Closes the filling hole of a small water tank that rides inside a floor robot.

Datum: the hole's centre, with z = 0 on the floor of a recess in the tank's lid.
- The hole is 13 mm across through 1.8 mm of plastic.
- The recess is 2 mm deep and 18.4 mm across. On one side a bay 10 mm wide reaches out to 18 mm from the centre.
- Nothing may stand above the lid's surface, at z = 2, as the tank slides in under a close edge.
- Below the lid there is 15 mm of free depth.
- It opens with a fingernail, without tools, perhaps once a day, and must close by a push of the thumb.
- It has to hold water when the tank is laid on its side: up to 140 mm of head, about 0.2 N on the hole.

One for each robot, 100,000 a year.

The water pushes with only 0.2 N; daily handling is the harder task. Silicone stays soft, doesn't mind standing in water, and can be pressed with an undercut that simply strips out of the mould.

The neck is 13.6 mm across in a 13 mm hole, so it seals by 0.3 mm of squeeze all round. Just below the lid it swells to 14.2 mm, and that bead keeps the plug from working loose. The end tapers to 12 mm and finds the hole by itself. The inside is hollow, which leaves a wall of about 2 mm that gives way as the bead passes.

On top a flange 17.4 mm across and 1.8 mm thick lies in the recess, 0.2 mm below the surface. A tab 7 mm wide reaches 13.5 mm out from the centre. The bay goes on for another 4.5 mm, enough for a nail to lift the tab's end.

The part in build123d (millimetres):

```python
"""Filler plug."""

import math
from build123d import *

DRAFT = 0.6
FILLER_D = 13


def polar(r, angle, at=(0, 0)):
    return at[0] + r * math.cos(math.radians(angle)), at[1] + r * math.sin(math.radians(angle))


def outline(*corners, r=0):
    """A polygon; a third number rounds that corner, r rounds all others."""
    face = Face(Wire.make_polygon([c[:2] for c in corners]))
    for c in corners:
        if radius := c[2] if len(c) > 2 else r:
            face = face.fillet_2d(radius, [face.vertices().sort_by_distance(c[:2])[0]])
    return face if face.normal_at().Z > 0 else -face


def link(a, b, da, db=None):
    """Two circles and the tangents between them."""
    ra, rb, way = da / 2, (db or da) / 2, math.degrees(math.atan2(b[1] - a[1], b[0] - a[0]))
    open_by = math.degrees(math.acos((ra - rb) / math.dist(a, b)))
    pa, pb = ([polar(r, way + turn, c) for turn in turns] for r, c, turns in ((ra, a, (open_by, 180, -open_by)), (rb, b, (-open_by, 0, open_by))))
    return Face(Wire([Edge.make_three_point_arc(*pa), Edge.make_line(pa[2], pb[0]), Edge.make_three_point_arc(*pb), Edge.make_line(pb[2], pa[0])]))


def prism(sketch, a, b, draft=DRAFT, axis="z"):
    """The sketch, drawn at level a of the axis and extruded to level b; it narrows on the way, or widens if the draft is negative."""
    plane, sign = {"z": (Plane.XY, 1), "x": (Plane.YZ, 1), "y": (Plane.XZ, -1)}[axis]
    start, way, solids = plane.offset(sign * a), plane.z_dir * sign * (b - a), []
    for face in (f for part in (sketch if isinstance(sketch, list) else [sketch]) for f in part.faces()):
        solid = Solid.extrude(start * face, way)
        flanks = [f for f in solid.faces() if abs(f.normal_at().dot(plane.z_dir)) < 0.5]
        solids.append(solid.draft(flanks, Plane(start.origin, z_dir=way), draft) if draft else solid)
    return solids


def boss(sketch, a, b, draft=DRAFT, axis="z"):
    add(prism(sketch, a, b, draft, axis))


def turned(*profile, at=(0, 0), azimuths=(90, 450)):
    """A profile of (radius, height), revolved about an upright axis."""
    face = Rot(0, 0, azimuths[0] - 90) * (Plane.XZ * outline(*profile))
    return Solid.revolve(face, azimuths[1] - azimuths[0], Axis.Z).translate((*at, 0))


r = FILLER_D / 2
with BuildPart() as plug:
    add(turned((0, 1.8), (r + 2.2, 1.8, 0.5), (r + 2.2, 0), (r + 0.3, 0), (r + 0.3, -1.9), (r + 0.6, -2.4), (r - 0.5, -4.5), (r - 1.8, -4.5), (r - 1.6, 0), (0, 0)))
    boss(link((-r, 0), (-10, 0), 7), 0, 1.4, 2)  # tab

result = plug.part
```
